A tracked robot carries the wheels of each track between two upright plates. This is the inner one, next to the hull. 40 are needed a year.

Positions are (x, z) in mm: x rearward from the robot's middle, z up from the ground.
- Wheel axles, M8 screws: (-422, 60); z 53.5 at x -319, -206, -99, 189, 298; (196, 223), (40, 227.5), (-174, 227.5).
- Spacers to the outer plate, M8: (-128, 196), (150, 196), (245, 100).
- Tensioner guide, M10: (-243, 146), (-182, 114). Spring abutment, M10: (46, 158), (46, 102).
- Hull stand-offs, with 16 mm spigots 4 long and M10 bolts: (-235, 200), (-145, 96), (-20, 196), (110, 92), (265, 185), (278, 112).
- The track's inner face runs at z 21 below and about 260 above.
- Moving screw heads sweep x -470 to -305 above z 101.
- The abutment pushes rearward with up to 5.7 kN.
- Mud, water and stones.

Everything this plate holds lies in one plane, so it is a flat laser-cut blank with no bends, powder-coated. I use 5 mm S235. If the two M10 bolts at the abutment bear on their holes, they press with 5,700 / (2 × 10 × 5) = 57 MPa, far below yield.

The lower edge drops to z 24 at the five level road wheels, 3 mm above the track, and rises to 65 between them, where nothing is held. The front is cut back to x -260 above z 104, and only a low nose reaches the first wheel, so the tensioner's screw heads pass over it.

Holes for the spigots are 16.5 mm. The plate hangs on the spigots while its bolts go in, and the half millimetre takes up the stand-offs' position errors. M8 holes are 9 mm and M10 holes 11. Two windows of 130 × 50 mm, with 15 mm corners, take weight out of the middle between the fixing points.

The part in CadQuery (millimetres):

```python
"""Track frame."""

import math
import cadquery as cq

SIDES = (-1, 1)
CLEAR = {3: 3.4, 4: 4.5, 5: 5.5, 6: 6.6, 8: 9, 10: 11, 12: 13.5}
CARCASS = 10
GROUSER_H = 11
SPROCKET_Z = 135
WHEEL_D = 65
WHEEL_Z = GROUSER_H + CARCASS + WHEEL_D / 2
ROAD_WHEELS = [(-422, 60)] + [(x, WHEEL_Z) for x in (-319, -206, -99, 189, 298)]
ROLLERS = [(196, 223), (40, 227.5), (-174, 227.5)]
WHEELS = ROAD_WHEELS + ROLLERS
FRAME_T = 5
SPACERS = [(-128, 196), (150, 196), (245, 100)]
STANDOFF_SPIGOT = 16
STANDOFFS = [(-235, 200), (-145, 96), (-20, 196), (110, 92), (265, 185), (278, 112)]
RAM_Z = 130
GUIDE_BOLTS = [(-243, 146), (-182, 114)]
ABUTMENT_BOLTS = [(46, RAM_Z + s * 28) for s in SIDES]


def rad(degrees):
    return math.radians(degrees)


def polar(radius, degrees, centre=(0, 0)):
    return centre[0] + radius * math.cos(rad(degrees)), centre[1] + radius * math.sin(rad(degrees))


def outline(corners):
    """A polygon of (x, y) or (x, y, radius) corners."""
    points = [c[:2] for c in corners]
    shape = cq.Sketch().polygon(points + points[:1])
    for corner in corners:
        if len(corner) > 2:
            nearest = cq.selectors.NearestToPointSelector((*corner[:2], 0))
            shape = shape.reset().vertices(nearest).fillet(corner[2])
    return shape.reset()


def frame_plate():
    """The outline that this plate shares with the outer one, with a lobe at each road wheel."""
    sill, keel, nose = 65, 24, ROAD_WHEELS[0]
    lobes = [corner for x, _ in ROAD_WHEELS[1:] for corner in ((x - 42, sill, 10), (x - 20, keel, 22), (x + 20, keel, 22), (x + 42, sill, 10))]
    rear = [(331, 55, 15), (296, SPROCKET_Z, 116), (333, 232, 18)]
    front = [(40, 243), (-260, 240, 4), (-260, 104, 6), polar(30, 90, nose), polar(30, -50, nose), (nose[0] + 42, sill, 10)]
    return (
        cq.Workplane("XZ")
        .placeSketch(outline(lobes[:-1] + rear + front))
        .extrude(FRAME_T / 2, both=True)
        .union(cq.Workplane("XZ").pushPoints([nose]).circle(60 / 2).extrude(FRAME_T / 2, both=True))
        .cut(discs(WHEELS + SPACERS, CLEAR[8]))
    )


def discs(spots, d):
    return cq.Workplane("XZ").pushPoints(spots).circle(d / 2).extrude(FRAME_T, both=True)


def make_track_frame():
    windows = cq.Sketch().push([(x, 140) for x in (-65, 140)]).rect(130, 50).reset().vertices().fillet(15).reset()
    return (
        frame_plate()
        .cut(discs(GUIDE_BOLTS + ABUTMENT_BOLTS, CLEAR[10]))
        .cut(discs(STANDOFFS, STANDOFF_SPIGOT + 0.5))
        .cut(cq.Workplane("XZ").placeSketch(windows).extrude(FRAME_T, both=True))
    )


result = make_track_frame()
```
